Four arms, 1,200 a year, hold the six cold rings of a cryopump's inlet baffle and conduct up to 7 W each from them to brackets on the surrounding shield, which is 375 mm inside. Each bracket offers a level seat 16 mm wide with an M4 screw 175 mm from the pump's axis. The rings are of 1 mm sheet and slope outward at 45°: they start at radii of 10 mm and every 23 mm after that, 72 mm below the seat, and rise to 51 mm below it; gas must pass between them, in vacuum.

The arm should conduct well and hide little of the inlet. A 2 mm copper plate set on edge does both: deep along the pump's axis, thin across the flow.

It is laser cut with six slots in its lower edge, slanted like the rings. They take the top 7 mm of each ring and are 1.14 mm wide for 1 mm sheet, which leaves room for solder. Laser-cut slots also set the rings' pitch.

Above the slots 45 mm of plate remains. With a mean path of 77 mm, 7 W costs 7 × 0.077 / (500 × 90e-6) = 12 K. The tab's neck, 16 by 2 mm, adds up to 6 K over the 13 mm to the screw.

At the outer end a tab 16 mm wide is bent over by 90°, with a 4.5 mm hole for the bracket's screw. The rest of the plate starts 6 mm lower, so only the tab is bent. The arm ends at 183 mm, clear of the shield.

The part in OpenSCAD (millimetres):

```openscad
// Spoke.

$fn = 96;

CLEAR_4 = 4.5;
SLIP = 0.1;
SHEET = 1;
BAFFLE_Z = 23;
LOUVRE_H = 21;
LOUVRE_FIRST = 10;
LOUVRE_PITCH = 23;
LOUVRES = 6;
SPOKE_T = 2;
SPOKE_Z = 37;
SPOKE_H = 58;
SPOKE_IN = 8;
SPOKE_OUT = 183;
TAB_W = 16;
TAB_L = 21;
TAB_HOLE = 13;
BAFFLE_SCREW_R = 175;
TAB_HOLE_X = sqrt(pow(BAFFLE_SCREW_R, 2) - pow(TAB_HOLE, 2));
eps = 0.01;

function arc(centre, r, from, to, steps = $fn / 4) =
    [for (i = [0:steps]) let (a = from + (to - from) * i / steps) centre + r * [cos(a), sin(a)]];

// The section of the arm's outer end, its outer corner on the origin, the plate along +x and the tab along +y.
module bent_angle(thickness, leg, flange) {
    bend = 2 * thickness * [1, 1];
    polygon(concat(
        [[leg, 0], [leg, thickness]],
        arc(bend, thickness, 270, 180),
        [[thickness, flange], [0, flange]],
        arc(bend, 2 * thickness, 180, 270)
    ));
}

function louvre_start(k) = LOUVRE_FIRST + k * LOUVRE_PITCH;

// The slanted slots of a spoke, whose y runs down from its tab toward the inlet.
module spoke_slots() {
    near = -SLIP;
    far = SHEET * sqrt(2) + SLIP;
    rise = SPOKE_Z - BAFFLE_Z;
    low = rise - eps; // runs out through the edge of the spoke
    corners = [[near + low, low], [far + low, low], [far + LOUVRE_H, LOUVRE_H], [near + LOUVRE_H, LOUVRE_H]];
    for (k = [0:LOUVRES - 1])
        translate([louvre_start(k), SPOKE_H + rise, -eps])
            linear_extrude(SPOKE_T + 2 * eps)
                polygon([for (c = corners) [c[0], -c[1]]]);
}

difference() {
    union() {
        translate([SPOKE_IN, 3 * SPOKE_T, 0])
            cube([SPOKE_OUT - SPOKE_IN, SPOKE_H - 3 * SPOKE_T, SPOKE_T]);
        translate([SPOKE_OUT - TAB_W, 0, 0])
            rotate([90, 0, 90])
                linear_extrude(TAB_W)
                    bent_angle(SPOKE_T, SPOKE_H, TAB_L);
    }
    spoke_slots();
    translate([TAB_HOLE_X, -eps, TAB_HOLE])
        rotate([-90, 0, 0])
            cylinder(d = CLEAR_4, h = SPOKE_T + 2 * eps);
}
```
